Each server has one network connection kept for remote control, separate from its data traffic. We want a standard RJ45 socket for it, 3,000 a year.

Place: on the motherboard, right behind a 1 mm steel wall. The wall's opening is 15 mm wide and 12 mm high, and runs from 1 to 13 mm above the board. No gap may show round the socket, because air would leak there. From the opening's centre, 17 mm is free to one side and 9 mm to the other. Height is limited to 15 mm, depth to 25 mm. The plug's latch should be on top, where a finger can reach it. The line must be isolated from the board, and there is no room for a separate transformer.

I buy a single RJ45 jack with the magnetics inside its housing, which isolates the line without another part on the board. The body is LCP, which stands soldering heat, with plated copper-alloy contacts.

The housing is 16 mm wide, 13.5 mm high and 21 mm deep. It is larger than the wall's opening on every side and so closes it from behind. It also stays within the 9 mm on the tight side.

The mouth is 11.9 × 6.8 mm and 11.2 mm deep, as the plug needs. Above it is the latch's way, 6.3 mm wide, whose upper part narrows to 4.1 mm in the first 2.4 mm. The plug's latch passes under these shoulders and springs up behind them, so a pull on the cable is held until the latch is pressed down.

The model, in CadQuery:

```python
"""Management jack."""

import cadquery as cq


def block(x0, x1, y0, y1, z0, z1):
    return cq.Workplane("XY", origin=(x0, y0, z0)).box(
        x1 - x0, y1 - y0, z1 - z0, centered=False
    )


count = 1

jack = block(-8 * count, 8 * count, 0, 21, 0, 13.5)
for x in [16 * k - 8 * (count - 1) for k in range(count)]:
    jack = (
        jack.cut(block(x - 5.95, x + 5.95, 0, 11.2, 2, 8.8))
        .cut(block(x - 3.15, x + 3.15, 0, 11.2, 8.8, 10.4))
        .cut(block(x - 2.03, x + 2.03, 0, 2.4, 10.4, 12))
        .cut(block(x - 3.15, x + 3.15, 2.4, 11.2, 10.4, 12))
    )

result = jack
```
